This ring keeps the lens on an underwater lamp and squeezes the lens's seal. Take the front face of the lamp's body as datum: the body is Ø38 mm and carries an M38 × 1 external thread over its last 12 mm. The glass lens stands on that face. It has a flat rim, Ø36.5 × 5 mm, and a domed crown, 32.4 mm across, that rises 7 mm further and must stay clear. Under it lies a 2 mm O-ring in a 1.5 mm deep groove. Water at 300 m presses the lens onto the body. A clamp on the body ends 18 mm behind the datum. The foot of the lamp's saddle reaches 7 mm further forward, under the ring, with its flat top 22 mm from the lamp's axis. The lamp is opened by hand for service, in workshops that see salt water, and 40 rings are needed each year.

The water does the heavy pressing, so the ring only has to close the last 0.5 mm of O-ring and keep the glass from falling out. A screwed ring does that evenly and without small screws. It is turned in 6061-T6, with thread and bore in one chucking so that they run true, then anodised.

A 3 mm lip with a 33 mm mouth bears on the flat rim and leaves 0.3 mm round the crown. The M38 × 1 thread overlaps the body's by 9.5 mm. Behind it, a plain skirt of 38.3 mm bore slides over the barrel and guides the ring before the thread bites. It ends 17 mm behind the datum, 1 mm short of the clamp.

The outside is 43 mm, which passes the saddle's foot by 0.5 mm. Grooves round the ring would give wet fingers no hold to turn it, so twelve flutes run along its whole length, milled 0.8 mm deep with a 6 mm ball-nosed cutter; at least 1.5 mm of wall remains under them, and they stay within the 43 mm. The mouth is bevelled by 1.5 mm inside and out.

The part in build123d (millimetres):

```python
"""Lamp bezel. z runs forward from the rear face of the lamp's body; its front face, the brief's datum, lies at z = 60."""

from build123d import *

EDGE = 0.5
LAMP_L = 60
LAMP_THREAD = 38
BEZEL_D, BEZEL_START, BEZEL_END, BEZEL_MOUTH, BEZEL_THREAD_END, BEZEL_BEVEL = 43, 43, 68, 33, 62, 1.5
BEZEL_SKIRT_BORE, BEZEL_THREAD_START = 38.3, 50.5
BEZEL_FLUTES, BEZEL_FLUTE_D, BEZEL_FLUTE_DEPTH = 12, 6, 0.8
LENS_T = 5


def half_section(*points):
    """The section of a round piece from (radius, z) points; a third number rounds that corner."""
    with BuildSketch(Plane.XZ, mode=Mode.PRIVATE) as section:
        Polygon(*[p[:2] for p in points], align=None)
        for r, z, *radius in points:
            if radius:
                fillet(section.vertices().sort_by_distance((r, z, 0))[0], radius[0])
    return section.sketch


r, thread, core, mouth, seat = BEZEL_D / 2, LAMP_THREAD / 2, (LAMP_THREAD - 1) / 2, BEZEL_MOUTH / 2, LAMP_L + LENS_T
with BuildPart() as bezel:
    revolve(half_section((thread, BEZEL_THREAD_START), (BEZEL_SKIRT_BORE / 2, BEZEL_THREAD_START), (BEZEL_SKIRT_BORE / 2, BEZEL_START),
                         (r - EDGE, BEZEL_START), (r, BEZEL_START + EDGE), (r, BEZEL_END - BEZEL_BEVEL), (r - BEZEL_BEVEL, BEZEL_END),
                         (mouth + BEZEL_BEVEL, BEZEL_END), (mouth, BEZEL_END - BEZEL_BEVEL), (mouth, seat), (core, seat), (core, BEZEL_THREAD_END), (thread, BEZEL_THREAD_END)), Axis.Z)
    with PolarLocations((BEZEL_D + BEZEL_FLUTE_D) / 2 - BEZEL_FLUTE_DEPTH, BEZEL_FLUTES, 180 / BEZEL_FLUTES):  # a hold for wet fingers
        Cylinder(BEZEL_FLUTE_D / 2, 2 * BEZEL_END, mode=Mode.SUBTRACT)

result = bezel.part
```
